- Pressed down by hand torque, this part drives a plastic clamping ring onto a 6 mm pipe in a bioreactor's lid. Users slacken it to reset the pipe's height, without tools.
- The pipe runs through its middle and must slide freely.
- Datum: the top face of the 316L body that it enters. The body has an M10 x 1 thread 11.5 mm deep, then a plain 9 mm bore.
- The clamping ring's top face, 8.9 mm across, lies 11.5 mm below the datum, and a little lower when tight.
- One of the pipes is a probe that thickens to 9 mm at 11 mm above the datum. Stay below that.
- Torque: 0.4 N m.
- Steam at 121 °C, water and ethanol.
- Each vessel has two, so 600 a year.

All the torque should end up on the clamping ring. The head therefore starts 12.5 mm above the screw's end, which leaves it 1 mm clear of the body when the ring is gripped.

Below the thread, a plain nose 8.8 mm across and 2.5 mm long fits the 9 mm bore. It can follow the ring down past the end of the body's thread. Half a turn back, 0.5 mm, frees the pipe.

It is turned from 316L for steam. As the body is 316L too, and stainless threads gall when worked often, the thread needs steam-proof grease.

The head is 12.5 mm across, so 0.4 N m takes 0.4 / 0.0125 = 32 N from each of two fingers. A smooth head would be too slippery for that: with a friction of about 0.3 on wet steel, the fingers would have to pinch it with 32 / 0.3 = 107 N, more than many users can. The head therefore has a straight knurl of 0.8 mm pitch over the 8 mm between its chamfers, cut 0.3 mm deep. Skin pressed into its grooves bears on 45° flanks, which hold (1 + 0.3) / (1 - 0.3) = 1.9 times their load. If only a third of the pinch lands on them, the fingers still hold 1.9 / 3 + 0.3 x 2 / 3 = 0.83 of it, so 32 / 0.83 = 39 N is enough, which most users can. The head's 9 mm height ends 10 mm above the body, 1 mm under the probe's thick part.

The 6.2 mm bore clears the pipe by 0.1 mm all round. The thinnest wall, 1.1 mm, is at the relief under the head, where the torque causes only about 5 MPa of shear.

The model, in build123d:

```python
"""Gland screw, head up. z = 0 is its lower end, 11.5 mm below the datum, the body's top face."""

from build123d import *

LID_D = 160
GLAND_HOLE = 6.2
GLAND_SCREW = [(8.8, 0), (8.8, 2.5), (10, 3.1), (10, 12.5), (12.5, 12.5, 0.5), (12.5, 21.5, 0.5)]
GLAND_SCREW_RELIEF = (8.4, 10.5, 12.5)
KNURL_GROOVES, KNURL_SIDE = 49, 0.5  # 0.8 mm apart round the head; a square set on edge cuts each 0.3 mm deep
CUT = Mode.SUBTRACT


def contour(points):
    """The (radius, z) corners of a turned outline, with its chamfers."""
    ends = [(points[0][0] + 1, points[0][1]), *points, (points[-1][0] + 1, points[-1][1])]
    out = []
    for before, (d, z, *edge), after in zip(ends, ends[1:], ends[2:]):
        for other in (before, after) if edge else [None]:
            if other is None:
                out.append((d / 2, z))
            elif other[1] == z:
                out.append((d / 2 + edge[0] * (-1 if other not in points or other[0] < d else 1), z))
            else:
                out.append((d / 2, z + edge[0] * (1 if other[1] > z else -1)))
    return out


def bore_contour(points):
    """The same for a bore, whose chamfers open outward."""
    return [(-r, z) for r, z in contour([(-d, *rest) for d, *rest in points])]


def section(outline, bore=None, grooves=()):
    """Half the section of a turned piece, in the XZ plane."""
    outside = contour(outline)
    inside = bore_contour(bore) if bore else [(0, outside[0][1]), (0, outside[-1][1])]
    with BuildSketch(Plane.XZ) as half:
        Polygon(*outside, *inside[::-1], align=None)
        for d, z0, z1 in grooves:
            with Locations((d / 2, z0)):
                Rectangle(LID_D, z1 - z0, align=Align.MIN, mode=CUT)
    return half.sketch


with BuildPart() as screw:
    revolve(section(GLAND_SCREW, grooves=[GLAND_SCREW_RELIEF]), Axis.Z)
    Hole(GLAND_HOLE / 2)
    with Locations((0, 0, GLAND_SCREW[-2][1])):  # the knurl, which runs out in the head's chamfers
        with PolarLocations(GLAND_SCREW[-1][0] / 2 + 0.05, KNURL_GROOVES, 180 / KNURL_GROOVES):
            Box(KNURL_SIDE, KNURL_SIDE, GLAND_SCREW[-1][1] - GLAND_SCREW[-2][1], rotation=(0, 0, 45),
                align=(Align.CENTER, Align.CENTER, Align.MIN), mode=CUT)

result = screw.part
```
